- Locks a centrifuge's lid. A spring pushes it home and a solenoid draws it back 6.5 mm. Datum: the bolt's axis, s = 0 at the solenoid plunger's end with the bolt home.
- Plunger: 10 mm across, tapped M4, 10 mm deep.
- Spring: 12.5 mm outside, round the plunger, pushing forward at s = 0 with up to 2.6 N.
- Guide: a plastic bush of 6 mm bore, from s = 5.5 to 9.5. Its 12 mm flange faces the plunger and stops the bolt.
- Strike on the lid: 2 mm steel, s = 11 to 13. The bolt passes it by 3 mm, and clears it when drawn back. On closing, a sloping lip on the strike pushes the bolt back.
- A switch roller, 4.8 mm across, is pressed when its centre is 11.4 mm from the axis, at s = 1. It must drop as soon as the bolt leaves home.
- Lifting the machine by its lid puts 320 N across the bolt at the strike.
- In a power cut, a 2.5 mm pin pushes on the bolt's tip.
- 1,000 a year.

Everything this part does lies round one axis: thread, spring seat, switch cam, stop and bolt. So it is turned in one piece from stainless 303, which cuts freely and slides in the bush without a coating that could wear.

- **Bolt.** It is 5.8 mm across in the 6 mm bush and ends at s = 16, 3 mm past the strike. Drawn back, it clears the strike by 1.5 mm. The 320 N acts 2.5 mm beyond the bush: 320 × 2.5 / 19.2 mm³ = 42 MPa, far below yield.
- **Nose.** A 1.5 mm radius lets the strike's lip push it back. The flat left in the middle is 2.8 mm across, enough for the release pin.
- **Collar.** At 18 mm it holds the roller pressed, and its back takes the spring. The full diameter is only 1.5 mm long, so the roller starts to drop after 0.5 mm of travel. A 45 degree cone lifts it again, and the cone's small end stops on the bush.
- **Thread.** M4, 6.5 mm long, with a relief so that the collar seats on the plunger.

The model, in build123d:

```python
"""Latch bolt."""

from build123d import *

BOLT_D = 5.8
BOLT_L = 10.5
BOLT_NOSE = 1.5
BOLT_STUD = 8
BOLT_RELIEF = 1.5
COLLAR_D, COLLAR_T, COLLAR_RAMP = 18, 5.5, 4  # the collar is the bolt switch's cam


def outline(*corners):
    """A face through corners (x, y) or (x, y, fillet radius)."""
    with BuildSketch() as sketch:
        with BuildLine():
            Polyline([c[:2] for c in corners], close=True)
        make_face()
        for x, y, radius in (c for c in corners if len(c) == 3):
            fillet(sketch.vertices().sort_by_distance((x, y))[0], radius)
    return sketch.sketch


def turned(*corners):
    """A body of revolution about z through corners (r, z) or (r, z, fillet radius)."""
    with BuildPart() as body:
        with BuildSketch(Plane.XZ):
            add(outline(*corners))
        revolve()
    return body.part


result = turned((0, -BOLT_STUD), (1.5, -BOLT_STUD), (2, 0.5 - BOLT_STUD), (2, -BOLT_RELIEF), (1.5, -BOLT_RELIEF), (1.5, 0), (COLLAR_D / 2, 0), (COLLAR_D / 2, COLLAR_T - COLLAR_RAMP), (COLLAR_D / 2 - COLLAR_RAMP, COLLAR_T), (BOLT_D / 2, COLLAR_T), (BOLT_D / 2, COLLAR_T + BOLT_L, BOLT_NOSE), (0, COLLAR_T + BOLT_L))
```
